An ultrasonic module on a classroom robot's nose needs a drilled board behind it that links it to an RJ45 jack. The tracks come later. Datum: midway between the two fixing screws; x to the right as seen from behind, y up, in mm.
- M3 spacers at x ±13.8 clamp the board to an upright flange. Behind the board, a deck's top lies at y 10.7.
- Module in front, 45 × 20, centred at y 21.1 and standing 4.5 off. Its four pins, at 2.54 pitch, lie 8.8 below its centre and stick out behind the board; holes 1.0.
- Jack behind, 15.6 wide and 16 high, above the deck. From its centre: mouth 1 below; eight 0.9 holes at 1.27 pitch, alternately 4.58 and 7.12 below, starting with 4.58 at the right-hand end; two 3.45 holes at ±5.715, 1.77 above.
- A plug goes in with up to 20 N.
- Yearly need: 1,000.

Everything behind this board has to fit above the deck. The module's pins fall at y 12.3, so their tails pass 1.3 mm over it. I set the jack's centre at y 22.8: its body then starts at 14.8, above the pin tails and 4.1 mm clear of the deck.

The outline is 48 × 39 mm with 6 mm corners, from y −6 to 33, which backs the whole module and leaves material round the 3.2 mm screw holes.

The board is FR4, 1.2 mm thick, made as a normal drilled and routed circuit board. Pushing a plug in bends it about the screw line: 20 N × 21.8 mm = 436 N·mm on a section modulus of 10 mm³, or 44 MPa. FR4 stands several times that.

The model, in build123d:

```python
"""Sensor carrier.

The origin is the centre of the outline, 13.5 above the midpoint between the screws.
z = 0 is the face toward the module, and +z points back to the jack.
"""

from build123d import *

POST_HOLE = 3.2
UPRIGHT_PINS = [(1.27 * (3.5 - k), -4.58 - 2.54 * (k % 2), 0.9) for k in range(8)] + [(s * 5.715, 1.77, 3.45) for s in (-1, 1)]
FACE = (48, 39)
FACE_R = 6
CARRIER_T = 1.2
FACE_SCREW_X = 13.8
FACE_SCREW_DROP = 13.5
SONAR_PINS = [(2.54 * (k - 1.5), -1.2, 1) for k in range(4)]
UPRIGHT_RISE = 9.3


def pierce(holes):
    """Takes round holes out of the sketch being drawn."""
    for d in {d for *_, d in holes}:
        with Locations(*[(u, v) for u, v, size in holes if size == d]):
            Circle(d / 2, mode=Mode.SUBTRACT)


UPRIGHT_AT = (0, UPRIGHT_RISE, 0)
FACE_HOLES = [(s * FACE_SCREW_X, -FACE_SCREW_DROP, POST_HOLE) for s in (-1, 1)]


def seat(at, z=0):
    return Location((at[0], at[1], z), at[2])


def pin_holes(pins, *places):
    return [(*tuple((seat(at) * Pos(x, y)).position)[:2], d) for at in places for x, y, d in pins]


size = FACE
radius = FACE_R
thickness = CARRIER_T
holes = FACE_HOLES + SONAR_PINS + pin_holes(UPRIGHT_PINS, UPRIGHT_AT)

with BuildPart() as part:
    with BuildSketch():
        RectangleRounded(*size, radius)
        pierce(holes)
    extrude(amount=thickness)

result = part.part
```
